This lid closes a sealed robot hull and carries the sensor head. Datum: centre of the hull's rim; front is −y.

- Hull: 252 x 500, corners R25.
- Opening: 232 x 480, corners R20, cut across from (±62,−240) to (±116,−186) and from (±116,204) to (±80,240). Lugs reach in to x ±106 at y ±78, 20 long there and 44 at the root, R16.
- Seal: 3 mm cord in the rim, 4.5 outside the opening's edge.
- Rim threads, M5: (±104,±234), (±118.5,±78).
- Rubber mounts on top, M5 studs 8 long: (±104,−135), (±104,−15).
- Head socket, 24 thread: (0,−100).
- Stop button, 16 thread only 9.5 long, 3 mm nut: (0,185).
- Antennas, 8 thread: (±70,185).

A knock on the head puts 200 N rearward, 206 above the lid. It gets hosed down. We need 25 a year.

The lid must press evenly on a cord seal and take the head's knocks. At 25 a year I mill it from 6061 plate.

The edge stays 10 mm thick and flat over the seal. A spigot 4 deep follows the opening with 0.3 play and centres the lid. Eight countersunk M5 sit flush, all outside the seal, so their holes need no sealing.

The 200 N knock makes 41 N m. Over mounts 120 apart that is about 172 N a mount. Edge and spigot together give 14 mm of metal there, so the M5 threads are 9.2 deep and stay blind.

The middle is pocketed, 190 x 430, to a 4 mm skin. This saves weight and lets the stop button fit: washer, skin and nut take about 8 of its 9.5 mm of thread, while a full 10 mm plate would leave none for the nut. The socket and antenna holes lie in the same skin. A 0.8 chamfer breaks the upper edge.

The model, in CadQuery:

```python
"""Lid."""

import cadquery as cq

SIDES = (-1, 1)
PITCH = {2: 0.4, 2.5: 0.45, 3: 0.5, 4: 0.7, 5: 0.8, 6: 1}
CLEAR = {2: 2.4, 2.5: 2.9, 3: 3.4, 4: 4.5, 5: 5.5, 6: 6.6}
SUNK_HEAD = 2.24  # ISO 10642, times the thread's diameter
HULL_W, HULL_L, HULL_CORNER = 252, 500, 25
WALL = 10
POCKET_R = 20
FRONT_FLAT, REAR_FLAT, LUG_Y, LUG_X, LUG_TOP, LUG_FOOT, LUG_R = 62, 80, 78, 106, 10, 22, 16
LID_T, LID_SPIGOT, LID_SKIN, LID_POCKET, LID_EDGE, LID_PLAY = 10, 4, 4, (190, 430, 30), 0.8, 0.3
LID_SCREWS = [(s * x, e * y) for s in SIDES for e in SIDES for x, y in ((104, 234), (118.5, LUG_Y))]
PANEL_HOLE = 16.2
STOP_Y, ANTENNA_X, ANTENNA_HOLE = 185, 70, 8.2  # stop button and antennas stand on the lid behind the head
ANTENNAS = [(s * ANTENNA_X, STOP_Y) for s in SIDES]
MOUNTS = [(s * 104, y) for s in SIDES for y in (-135, -15)]
MOUNT_TAP = 9.2
LINK_Y = -100
LINK_HOLE = 24.25


def both_sides(half):
    return [*half, *[(-x, y) for x, y in reversed(half)]]


def tapped(body, points, d, depth):
    """A blind thread; the core hole goes three pitches further."""
    body = body.pushPoints(points).hole(d, depth)
    return body.pushPoints(points).hole(d - PITCH[d], depth + 3 * PITCH[d])


def sunk(body, points, d, depth):
    """A clearance hole for a countersunk screw."""
    return body.pushPoints(points).cskHole(CLEAR[d], SUNK_HEAD * d, 90, depth)


def side_wall():
    """The inside of a side wall, with two lugs for the lid's screws."""
    x = HULL_W / 2 - WALL
    return [c for y in (-LUG_Y, LUG_Y) for c in ((x, y - LUG_FOOT), (LUG_X, y - LUG_TOP), (LUG_X, y + LUG_TOP), (x, y + LUG_FOOT))]


def pocket_plan():
    x, y = HULL_W / 2 - WALL, HULL_L / 2 - WALL
    front, rear = [(FRONT_FLAT, -y), (x, x - FRONT_FLAT - y)], [(x, y - x + REAR_FLAT), (REAR_FLAT, y)]
    corners = both_sides([*front, *side_wall(), *rear])
    wire = cq.Wire.makePolygon([cq.Vector(*c) for c in corners], close=True)
    lugs_end = LUG_Y + LUG_FOOT + 1
    wire = wire.fillet2D(POCKET_R, [v for v in wire.Vertices() if abs(v.Y) > lugs_end])
    return wire.fillet2D(LUG_R, [v for v in wire.Vertices() if abs(v.Y) < lugs_end])


spigot = (
    cq.Workplane("XY", origin=(0, 0, -LID_SPIGOT))
    .newObject([pocket_plan().translate(cq.Vector(0, 0, -LID_SPIGOT))])
    .toPending()
    .offset2D(-LID_PLAY)
    .extrude(LID_SPIGOT)
)

pocket = (
    cq.Workplane("XY", origin=(0, 0, -LID_SPIGOT))
    .rect(LID_POCKET[0], LID_POCKET[1])
    .extrude(LID_SPIGOT + LID_T - LID_SKIN)
    .edges("|Z")
    .fillet(LID_POCKET[2])
)

lid = (
    cq.Workplane("XY")
    .rect(HULL_W, HULL_L)
    .extrude(LID_T)
    .edges("|Z")
    .fillet(HULL_CORNER)
    .faces(">Z")
    .edges()
    .chamfer(LID_EDGE)
    .union(spigot)
    .cut(pocket)
    .faces(">Z")
    .workplane(origin=(0, 0, LID_T))
)
lid = sunk(lid, LID_SCREWS, 5, LID_T)
lid = tapped(lid, MOUNTS, 5, MOUNT_TAP)
lid = lid.pushPoints(ANTENNAS).hole(ANTENNA_HOLE, LID_SKIN)
lid = lid.pushPoints([(0, STOP_Y)]).hole(PANEL_HOLE, LID_SKIN)
lid = lid.pushPoints([(0, LINK_Y)]).hole(LINK_HOLE, LID_SKIN)

result = lid
```
